Design the left half of a split coupling that joins a lift post to a vacuum lift shaft. The right half exists: it has M4 threads 10 mm either side of the axis, at heights -8.5 and 11.5, and its face lies 0.5 mm right of the axis.

Height zero is where post and shaft butt. Both have 12 mm stems ending in collars, 13.8 mm across and 3 thick. The post widens to 16 mm below -16. A bellows cap begins at 24.

This half is also the last hard stop. After 7.5 mm of rise it must strike the underside of a plate that is 31 mm up at rest and has a 31 mm hole on the axis. A stop tube leaves 16 mm free to the rear.

A hand's push brings 16 N m to the joint, the drive 130 N along it. 200 a year; it must be impossible to fit upside down.

Contact after 7.5 mm puts the top at 31 - 7.5 = 23.5, which leaves 0.5 mm under the bellows cap. The lower end at -15 clears the post's wider body by 1 mm. That makes a block 38.5 mm high, milled from 6061-T6.

To strike the plate at all, it has to reach past the 31 mm hole. It extends 18.5 mm from the axis, so at least 3 mm lands on solid plate. Front to back it is 29 mm, 1.5 mm short of the stop tube.

The half bore is 12 mm and grips both stems, since the halves stay 1 mm apart. A recess of 14.4 mm, 6.2 high, traps the two collars. Should the grip slip, the joint can shift by 0.2 mm and no more.

Four 4.5 mm holes take the screws. Their middle lies 1.5 mm above the recess's, so a block turned over would meet the collars 3 mm off and not close.

The model, in CadQuery:

```python
"""Coupling block. z = 0 is its lower end, 15 mm below where post and shaft butt."""

import cadquery as cq

FRAME_H = 324
HEADROOM = 7.5
STOP_Z = FRAME_H - HEADROOM
SHAFT_D = 12  # the stems of post and shaft, which the half bore grips
COUPLING_Z, COUPLING_D, COUPLING_GAP = 278, 29, 1
BLOCK_W = 18
COUPLING_SCREWS = [(y, z) for y in (-10, 10) for z in (6.5, 26.5)]
POST_TOP = COUPLING_Z + 15  # off the middle of the screws, so that neither half fits upside down
COLLAR_D, COLLAR_T, COLLAR_PLAY = 13.8, 3, 0.1  # post and shaft butt with collars that the coupling traps
COLLAR_RECESS_D, COLLAR_RECESS_H = COLLAR_D + 0.6, 2 * (COLLAR_T + COLLAR_PLAY)
CLEAR = {3: 3.4, 4: 4.5}

side = -1
width = BLOCK_W
height = STOP_Z - COUPLING_Z
hole = CLEAR[4]

shaft = cq.Workplane("XY").circle(SHAFT_D / 2).extrude(height)
recess = (
    cq.Workplane("XY", origin=(0, 0, POST_TOP - COUPLING_Z))
    .circle(COLLAR_RECESS_D / 2)
    .extrude(COLLAR_RECESS_H / 2, both=True)
)
screws = (
    cq.Workplane("YZ")
    .pushPoints(COUPLING_SCREWS)
    .circle(hole / 2)
    .extrude(side * (COUPLING_GAP / 2 + width))
)

half = (
    cq.Workplane("XY")
    .box(width, COUPLING_D, height, centered=(True, True, False))
    .translate((side * (COUPLING_GAP + width) / 2, 0, 0))
    .cut(shaft)
    .cut(recess)
    .cut(screws)
)

result = half
```
